Cover the front half of a gear drive beside a patient's shoulder, so that fingers and cloth stay out.

Datum: output shaft axis; z = 0 at the split, forward positive.
- The rear half's outline is a shield: flat nose at x = 40, sides to y = ±54, tail at x = −110. Its rim has a tongue 2 mm high, 1.4 mm inside the outline.
- A fixed plate lies at z = 29.5, with M3 threads at (10, ±40) and (−88, ±27).
- A collar turns with the shaft: 23 mm across, then 33 mm from z = 33.4.
- On the −y side a foot leaves the housing, x = −19 to 31, up to z = 21.5. So does a motor's end, 32 mm across, at x = −73.6, z = 5.
- A cable grommet with a 10 mm neck sits in the split at the nose, y = −22.
- A printed film is stuck on the front.
- Wiped with disinfectant; may be knocked.
- 400 a year, the same for several years.

The rim must lap over a tongue, and screw pads are needed inside. A vacuum-formed shell has neither, so I mould it in ABS and spread the tool over several years.

The shell is 33 mm deep with 2.5 mm walls, 1.5 degrees of draft and a 6 mm radius round the face. The rim is cut back to half the wall for 2.2 mm, which leaves 0.15 mm round the tongue.

The roof's inside is at z = 30.5. Four pads, 7 mm across, reach down to the plate at 29.5, so the screws clamp them instead of bending the roof. The shaft hole is 24 mm, 0.5 mm clear all round, and the collar's flange hides it.

The openings for foot, motor and grommet all run out to the rim. The tool then opens straight, without slides. The foot's opening has 2.5 degrees of draft; its play a side is 0.3 mm at the top and 1.3 mm at the rim.

The face is flat for the film. A rib 0.7 mm high, in line with the shaft, marks the housing's middle.

The model, in FreeCAD:

```python
"""Lift front cover."""

import FreeCAD as App
import Part
from FreeCAD import Vector
from math import acos, atan2, cos, degrees, radians, sin, sqrt, tan

CLEAR = {3: 3.4, 4: 4.5, 5: 5.5, 6: 6.6, 8: 9}  # clearance holes
PZ = Vector(0, 0, 1)
NZ = Vector(0, 0, -1)
BOTH = (-1, 1)
CASE_NOSE, CASE_CROWN, CASE_TAIL, CASE_END = (40, 49), (-20, 54), (-104, 39), -110
CASE_HALF, CASE_WALL, CASE_EDGE, CASE_DRAFT, CASE_CORNERS = 33, 2.5, 6, 1.5, (9, 17)
CASE_LAP = 2
CASE_SCREWS = [(x, s * y) for x, y in ((10, 40), (-88, 27)) for s in BOTH]
INDEX_RIB = (-99, 31, 3)
RIB_H = 0.7
HUB_D = 33
HUB_HOLE = 24
GAP = 21.5
PLATE_T = 8
WORM_M = 1.25
WORM_D = 17.5
WHEEL_TEETH = 50
SPUR_M = 0.8
SPUR_TEETH = 68
PINION_TEETH = 17
MOTOR_Z = 5
MOTOR_CAP_D = 32
FOOT_BLOCK_X = (-19, 31)
LIFT_GROMMET_Y, GROMMET_HOLE = -22, 10
WORM_X = -(WORM_D + WORM_M * WHEEL_TEETH) / 2
MOTOR_X = WORM_X - sqrt((SPUR_M * (SPUR_TEETH + PINION_TEETH) / 2) ** 2 - MOTOR_Z**2)
PLATE_OUT = GAP + PLATE_T


def lean(angle):
    return tan(radians(angle))


def case_wire(inset=0, z=0):
    """The housing's shield outline, drawn in by the inset."""
    side = Part.Circle(*[Vector(x, y, 0) for x, y in (CASE_NOSE, CASE_CROWN, CASE_TAIL)])
    tail = Part.Circle(Vector(CASE_TAIL[0], CASE_TAIL[1], 0), Vector(CASE_END, 0, 0), Vector(CASE_TAIL[0], -CASE_TAIL[1], 0))
    cx, cy, side_r = side.Center.x, side.Center.y, side.Radius
    tx, tail_r = tail.Center.x, tail.Radius
    r1, r2 = CASE_CORNERS

    # nose corner: touches the straight front and the side arc
    x1 = CASE_NOSE[0] - r1
    y1 = cy + sqrt((side_r - r1) ** 2 - (x1 - cx) ** 2)
    a1 = atan2(y1 - cy, x1 - cx)

    # tail corner: touches the side arc and the tail arc
    p, q = side_r - r2, tail_r - r2
    d = sqrt((tx - cx) ** 2 + cy**2)
    a2 = atan2(-cy, tx - cx) + acos((d**2 + p**2 - q**2) / (2 * d * p))
    x2, y2 = cx + p * cos(a2), cy + p * sin(a2)
    a3 = atan2(y2, x2 - tx)

    a1, a2, a3 = degrees(a1), degrees(a2), degrees(a3)
    arcs = [
        (x1, y1, r1, 0, a1),
        (cx, cy, side_r, a1, a2),
        (x2, y2, r2, a2, a3),
        (tx, 0, tail_r, a3, 360 - a3),
        (x2, -y2, r2, 360 - a3, 360 - a2),
        (cx, -cy, side_r, 360 - a2, 360 - a1),
        (x1, -y1, r1, 360 - a1, 360),
    ]
    nose = CASE_NOSE[0] - inset
    edges = [Part.makeLine(Vector(nose, -y1, z), Vector(nose, y1, z))]
    edges += [Part.makeCircle(r - inset, Vector(x, y, z), PZ, start, end) for x, y, r, start, end in arcs]
    return Part.Wire(edges)


def case_body(inset):
    """Half a housing, solid; with an inset, the room in it."""
    height = CASE_HALF - inset
    body = Part.makeLoft([case_wire(inset), case_wire(inset + height * lean(CASE_DRAFT), height)], True, True)
    rim = [e for e in body.Edges if e.CenterOfMass.z > height - 0.01]
    return body.makeFillet(CASE_EDGE - inset, rim)


def index_rib():
    """Index rib, level with the output shaft."""
    r, z = INDEX_RIB[2] / 2, CASE_HALF
    x0, x1 = INDEX_RIB[0] + r, INDEX_RIB[1] - r
    slot = Part.Wire([
        Part.makeLine(Vector(x0, -r, z), Vector(x1, -r, z)),
        Part.Arc(Vector(x1, -r, z), Vector(x1 + r, 0, z), Vector(x1, r, z)).toShape(),
        Part.makeLine(Vector(x1, r, z), Vector(x0, r, z)),
        Part.Arc(Vector(x0, r, z), Vector(x0 - r, 0, z), Vector(x0, -r, z)).toShape(),
    ])
    rib = Part.Face(slot).extrude(Vector(0, 0, RIB_H))
    # the quarter turn keeps the cylinder's seam off the rib
    hub = Part.makeCylinder(HUB_D / 2 + 0.5, RIB_H + 2, Vector(0, 0, z - 1)).rotated(Vector(0, 0, 0), PZ, 90)
    return rib.cut(hub)


def notch(middle, half, depth, reach):
    """An opening in a cover's rim, with draft."""
    flank = depth * lean(3)
    points = [(middle - half - flank, -4), (middle + half + flank, -4), (middle + half, depth), (middle - half, depth)]
    wire = Part.makePolygon([Vector(x, 0, z) for x, z in points + points[:1]])
    return Part.Face(wire).extrude(Vector(0, -reach, 0))


def arch(foot_0, top_0, crown, top_1, foot_1, direction):
    """An opening with a round top."""
    wire = Part.Wire([
        Part.makeLine(foot_0, top_0),
        Part.Arc(top_0, crown, top_1).toShape(),
        Part.makeLine(top_1, foot_1),
        Part.makeLine(foot_1, foot_0),
    ])
    return Part.Face(wire).extrude(direction)


cover = case_body(0).fuse(index_rib()).removeSplitter()
cover = cover.cut(case_body(CASE_WALL))
cover = cover.cut(Part.Face(case_wire(CASE_WALL / 2)).extrude(Vector(0, 0, CASE_LAP + 0.2)))

posts = [Part.makeCylinder(3.5, CASE_HALF - CASE_WALL - PLATE_OUT + 0.1, Vector(x, y, PLATE_OUT)) for x, y in CASE_SCREWS]
cover = cover.fuse(posts).removeSplitter()

for x, y in CASE_SCREWS:
    cover = cover.cut(Part.makeCylinder(CLEAR[3] / 2, 5, Vector(x, y, CASE_HALF), NZ))
cover = cover.cut(Part.makeCylinder(HUB_HOLE / 2, 5, Vector(0, 0, CASE_HALF), NZ))

cover = cover.cut(notch(sum(FOOT_BLOCK_X) / 2, (FOOT_BLOCK_X[1] - FOOT_BLOCK_X[0]) / 2 + 0.3, GAP + 0.4, 60))

motor_r = MOTOR_CAP_D / 2
cover = cover.cut(arch(
    Vector(MOTOR_X - motor_r - 0.8, 0, -4),
    Vector(MOTOR_X - motor_r - 0.28, 0, MOTOR_Z + 0.8),
    Vector(MOTOR_X, 0, MOTOR_Z + motor_r + 0.3),
    Vector(MOTOR_X + motor_r + 0.28, 0, MOTOR_Z + 0.8),
    Vector(MOTOR_X + motor_r + 0.8, 0, -4),
    Vector(0, -60, 0),
))

# the lead's grommet
grommet_x, grommet_r = CASE_NOSE[0] - 5, GROMMET_HOLE / 2
cover = cover.cut(arch(
    Vector(grommet_x, LIFT_GROMMET_Y - grommet_r, -4),
    Vector(grommet_x, LIFT_GROMMET_Y - grommet_r, 0),
    Vector(grommet_x, LIFT_GROMMET_Y, grommet_r),
    Vector(grommet_x, LIFT_GROMMET_Y + grommet_r, 0),
    Vector(grommet_x, LIFT_GROMMET_Y + grommet_r, -4),
    Vector(6, 0, 0),
))

result = cover.removeSplitter()
Part.show(result)
```
